Where a drone's leg meets its landing skid, the open tube end needs a cover that keeps out mud and takes the knocks from stones. The joint's bolts clamp through it. Datum: the leg's lower end face.

- Leg: flat tube, 50 x 10 mm, corner radius 1.8 mm, standing on the cover's floor.
- The skid's end, 45 x 6 mm, passes up through the floor into the leg.
- Two M5 bolts cross the joint 20 mm above the datum, 12.5 mm each side of the middle, with head and nut on the cover's faces.
- Wet with pesticide and liquid fertiliser.
- It must slide on by hand.
- 2,000 a year.

At 2,000 a year a small mould pays. Glass-filled nylon, PA6-GF30, stands up to knocks and to the squeeze of the bolts.

The shoe is a cup 36 mm tall with 2.6 mm walls and a 2.5 mm floor. Its pocket is 0.15 mm larger than the leg all round at the floor and 0.3 mm at the bolts, close enough for the bolts to pull the walls onto the tube without cracking them. Inside and outside both open upwards by 0.5°, so the core draws and the wall stays even.

A slot of 6.6 x 45.6 mm in the floor lets the skid through. The walls rise 13.5 mm above the bolt line to carry heads and nuts. The two 5.5 mm cross holes are drilled in a jig, which spares the mould its slides. A 2 mm chamfer runs round the foot.

The model, in FreeCAD:

```python
"""Leg shoe."""

import math

import FreeCAD as App
import Part
from FreeCAD import Vector

CLEAR = {3: 3.4, 4: 4.5, 5: 5.5}  # clearance holes, ISO 273 medium
LEG_WIDTH, LEG_THICK, LEG_WALL, LEG_LENGTH = 50, 10, 1.8, 282
LEG_TOP, LEG_BOLT_END, LEG_BOLT_PITCH = 18, 20, 25
TONGUE_WIDTH = 45
TONGUE_THICK = 6
SHOE_HEIGHT, SHOE_WALL, SHOE_FLOOR, SHOE_PLAY = 36, 2.6, 2.5, 0.15
LEG_END = LEG_TOP + LEG_LENGTH
LEG_BOLTS = [(y, -z) for z in (LEG_TOP + LEG_BOLT_END, LEG_END - LEG_BOLT_END) for y in (-LEG_BOLT_PITCH / 2, LEG_BOLT_PITCH / 2)]


def rounded_rectangle(width, height, radius, z):
    x, y = width / 2, height / 2
    cx, cy = x - radius, y - radius
    up = Vector(0, 0, 1)
    return Part.Wire([
        Part.makeLine(Vector(x, -cy, z), Vector(x, cy, z)),
        Part.makeCircle(radius, Vector(cx, cy, z), up, 0, 90),
        Part.makeLine(Vector(cx, y, z), Vector(-cx, y, z)),
        Part.makeCircle(radius, Vector(-cx, cy, z), up, 90, 180),
        Part.makeLine(Vector(-x, cy, z), Vector(-x, -cy, z)),
        Part.makeCircle(radius, Vector(-cx, -cy, z), up, 180, 270),
        Part.makeLine(Vector(-cx, -y, z), Vector(cx, -y, z)),
        Part.makeCircle(radius, Vector(cx, -cy, z), up, 270, 360),
    ])


def flared_block(width, height, radius, z):
    """Rounded block, SHOE_HEIGHT tall, that widens upwards by 0.5 degrees a side."""
    flare = SHOE_HEIGHT * math.tan(math.radians(0.5))
    bottom = rounded_rectangle(width, height, radius, z)
    top = rounded_rectangle(width + 2 * flare, height + 2 * flare, radius + flare, z + SHOE_HEIGHT)
    return Part.makeLoft([bottom, top], True, True)


def shoe_body():
    body = flared_block(LEG_THICK + 2 * (SHOE_PLAY + SHOE_WALL), LEG_WIDTH + 2 * (SHOE_PLAY + SHOE_WALL), LEG_WALL + SHOE_WALL, -SHOE_FLOOR)
    bottom_edges = [e for e in body.Edges if abs(e.CenterOfMass.z + SHOE_FLOOR) < 1e-3]
    return body.makeChamfer(2, bottom_edges)


bolted = True

shoe = shoe_body()
shoe = shoe.cut(flared_block(LEG_THICK + 2 * SHOE_PLAY, LEG_WIDTH + 2 * SHOE_PLAY, LEG_WALL, 0))

slot_x, slot_y = TONGUE_THICK + 4 * SHOE_PLAY, TONGUE_WIDTH + 4 * SHOE_PLAY
shoe = shoe.cut(Part.makeBox(slot_x, slot_y, 2 * SHOE_FLOOR, Vector(-slot_x / 2, -slot_y / 2, -SHOE_FLOOR)))

if bolted:
    for y, _ in LEG_BOLTS[2:]:
        shoe = shoe.cut(Part.makeCylinder(CLEAR[5] / 2, 2 * LEG_THICK, Vector(-LEG_THICK, y, LEG_BOLT_END), Vector(1, 0, 0)))

result = shoe
Part.show(result)
```
